This body joins all the parts of a slide carburettor. Origin: where throat and slide axes cross; x runs out along the slide, z out along the intake.

- Throat 7.5 mm. Air filter neck: 14 mm bore.
- Slide: 12.92 mm; its inner face is at x −3.05 at idle and moves out 7 mm. A rubber boot grips the body round the slide.
- Metal neck, fixed in for good: 17 mm flange up to z −11.2, grooved 11.5 mm stub to z −7.8, bore 8 mm.
- Brass insert, likewise: 6 mm, x −13, y 1.8, z 4.5 to 11.4. Fuel comes down through it.
- Spray bar from x −22.5: 5 mm thick to x −14.8, then 4 mm. Gallery at x −13, O-rings at x −16.6 and −8.
- Idle screw: M3 with O-ring, aimed at x 10.2 on the slide's axis, leaning 30° towards −x and turned 45° from the intake towards +y.
- Spring hook, 5 N: x −20, z 8.

Methanol fuel; 20,000 a year.

So many bores and bosses at this volume call for moulding. The body is PA6-GF30, moulded round neck and insert with four side cores. The mould parts on the plane of throat and slide. Bores are finished afterwards, and the idle screw's thread is tapped.

The slide's bore is 13 mm and ends at x −4.8, beyond the idle position. Its wall is about 2.2 mm, and 1.1 mm under the groove that holds the boot's bead.

The intake narrows from 12.6 mm to the throat. Outside it, a 14.6 mm spigot with a 15.6 mm bead grips the filter's neck.

The spray bar's bore steps from 5 to 4 mm at x −10.8. The inner O-ring therefore passes the fuel hole without touching its edge. A 2 mm well leads fuel from the insert to the gallery.

The idle screw's boss has flanks that run on to the parting, so it needs no slide of its own. A headed post holds the spring.

The model, in CadQuery:

```python
"""Carburettor body."""

from math import cos, radians, sin, tan
import cadquery as cq

LEAD_IN = 0.3
CARB_RISE = 33
SOCKET_D = 17
SOCKET_TOP = 21
THROAT_D = 7.5
MOUTH_D = 12.6
MOUTH = 20
SPIGOT_D = 14.6
FILTER_SEAT = 13
SHOULDER = SOCKET_TOP - CARB_RISE
FLANGE_BACK, NECK_STUB, NECK_BORE = SHOULDER + 0.8, (11.5, -7.8), 8  # the metal neck's flange, stub and bore
SLIDE_D = 13
SLIDE_FLOOR = -4.8
CUFF, CUFF_D, BODY_END, FAR_END = 9.3, 16.6, 15.5, -22.5
CUFF_GROOVE = [(15.2, CUFF), (15.2, 11.5)]
HOLDER_X = -13
HOLDER_Y = 1.8
HOLDER_BOSS_D = 9
HOLDER_BOSS = 12.2
SMALL_BORE = 4.2
BAR_D = 4
BAR_SEAT_D = 5
BAR_STEP = -10.8
IDLE_X, IDLE_ROLL, IDLE_LEAN, IDLE_TOP, IDLE_BOSS_D = 10.2, 45, 30, 17.2, 6.6  # the screw points at the slide's axis; a driver passes between the air filter and the engine's cylinder head
IDLE_BALL = 5.7
IDLE_STEP = 13.2
INSERT_D, INSERT_FOOT, INSERT_FLANGE = 6, 4.5, (7, HOLDER_BOSS - 0.8)  # the flange stands on the plastic boss, so that the fuel fitting is clamped on brass
POST_X, POST_D, HOOK_Z = -20, 3.2, 8

roll, lean = radians(IDLE_ROLL), radians(IDLE_LEAN)
IDLE_AXIS = cq.Location(cq.Plane(
    origin=(IDLE_X, 0, 0),
    xDir=(cos(lean) * cos(roll), 0, sin(lean)),
    normal=(-sin(lean), cos(lean) * sin(roll), cos(lean) * cos(roll)),
))


def turned(outline):
    """The solid of a turned outline, about z."""
    profile = cq.Workplane("XZ").moveTo(0, outline[0][1])
    for d, z, *arc in outline:
        if arc:
            profile = profile.radiusArc((d / 2, z), arc[0])
        else:
            profile = profile.lineTo(d / 2, z)
    return profile.lineTo(0, outline[-1][1]).close().revolve(360, (0, 0, 0), (0, 1, 0))


def turned_along_x(outline):
    return turned(outline).rotate((0, 0, 0), (0, 1, 0), 90)


def lead_in(d, at, into):
    """Outline of the 30 degree mouth of a bore that an O-ring enters; into is +1 or -1."""
    return [(d + 2 * LEAD_IN, at), (d, at + into * LEAD_IN / tan(radians(30)))]


AIR_WAY = [(MOUTH_D, MOUTH), (MOUTH_D - 0.3, 14), (THROAT_D + 0.2, 6.8), (THROAT_D, 0), (NECK_BORE, NECK_STUB[1]),
           NECK_STUB, (NECK_STUB[0], FLANGE_BACK + 1.4), (NECK_STUB[0] - 1, FLANGE_BACK + 1.4), (NECK_STUB[0] - 1, FLANGE_BACK)]  # key for the plastic
IDLE_SEAT = [*lead_in(SMALL_BORE, IDLE_TOP, -1), (SMALL_BORE, IDLE_STEP), (3, IDLE_STEP), (3, IDLE_BALL)]
BAR_BORE = [*lead_in(BAR_SEAT_D, FAR_END, 1), (BAR_SEAT_D, BAR_STEP), *lead_in(BAR_D, BAR_STEP, 1), (BAR_D, SLIDE_FLOOR)]
FUEL_WELL = [(2, 0), (2.1, INSERT_FOOT)]
INSERT = [(INSERT_D, INSERT_FOOT), (INSERT_D, INSERT_FLANGE[1] - 2),
          (INSERT_D - 0.7, INSERT_FLANGE[1] - 2), (INSERT_D - 0.7, INSERT_FLANGE[1]),  # key for the plastic
          INSERT_FLANGE, (INSERT_FLANGE[0], HOLDER_BOSS)]


def idle_boss():
    """A round boss whose flanks run on, with draft, toward the mould's parting."""
    r, draft = IDLE_BOSS_D / 2, radians(3)
    x, y = r * cos(draft), r * sin(draft)
    foot_x, foot_y = x + 5 * sin(draft), y - 5 * cos(draft)
    boss = (
        cq.Workplane("XY", origin=(0, 0, 7))
        .moveTo(x, y)
        .threePointArc((0, r), (-x, y))
        .lineTo(-foot_x, foot_y)
        .lineTo(foot_x, foot_y)
        .close()
        .extrude(IDLE_TOP - 7)
        .faces(">Z").edges("not <Y").fillet(0.7)
    )
    x0, x1 = -10, CUFF - 0.4
    limits = (
        cq.Workplane("ZX")
        .moveTo(0, (x0 + x1) / 2)
        .rect(2 * (FILTER_SEAT - 0.2), x1 - x0)
        .extrude(20, taper=1)
    )
    return cq.Workplane(obj=boss.val().moved(IDLE_AXIS)).intersect(limits)


def carb_outside():
    """The carburettor body as the two mould halves form it; they part on the plane of throat and slide."""
    body = turned([(SPIGOT_D, MOUTH), (SPIGOT_D + 1, MOUTH - 0.8, 1), (SPIGOT_D + 1, MOUTH - 2.5), (SPIGOT_D, MOUTH - 3.2), (SPIGOT_D, FILTER_SEAT), (16, FILTER_SEAT - 0.3), (16, 10.5),
                   (16.6, 10.2), (16.6, -8), (SOCKET_D, -8.2), (SOCKET_D, FLANGE_BACK + 0.3), (SOCKET_D - 0.6, FLANGE_BACK)])  # spigot for the air filter
    slide_housing = turned_along_x([(8, FAR_END), (9, FAR_END + 0.5), (9, -9), (16, -6.5), (17.4, -5), (17.4, 7.5), (18.4, 8), (18.4, CUFF),
                                    *CUFF_GROOVE, (CUFF_D, CUFF_GROOVE[1][1]), (CUFF_D, BODY_END)])
    name_pad = (
        cq.Workplane("XZ")
        .placeSketch(cq.Sketch().rect(9, 11).vertices().fillet(1.5))
        .extrude(9, taper=2)
    )
    holder = cq.Workplane("XY", origin=(HOLDER_X, HOLDER_Y, 0)).circle(HOLDER_BOSS_D / 2).extrude(INSERT_FLANGE[1])
    holder_web = (
        cq.Workplane("XY", origin=(HOLDER_X, 0, 0))
        .moveTo(0.5, HOLDER_Y / 2)
        .rect(HOLDER_BOSS_D + 1, HOLDER_Y)
        .extrude(INSERT_FLANGE[1])
    )  # down to the parting
    post = turned([(POST_D, 0), (POST_D, HOOK_Z + 0.5), (POST_D + 1.4, HOOK_Z + 0.7), (POST_D + 1.4, HOOK_Z + 1.6)])
    return (
        body.union(slide_housing)
        .union(name_pad)
        .union(holder)
        .union(holder_web)
        .union(post.translate((POST_X, 0, 0)))
        .union(idle_boss())
    )


result = (
    carb_outside()
    .cut(turned(AIR_WAY))
    .cut(turned_along_x([(SLIDE_D, SLIDE_FLOOR), (SLIDE_D, BODY_END)]))
    .cut(turned_along_x(BAR_BORE))
    .cut(turned(FUEL_WELL + INSERT).translate((HOLDER_X, HOLDER_Y, 0)))
    .cut(cq.Workplane(obj=turned(IDLE_SEAT).val().moved(IDLE_AXIS)))
)
```
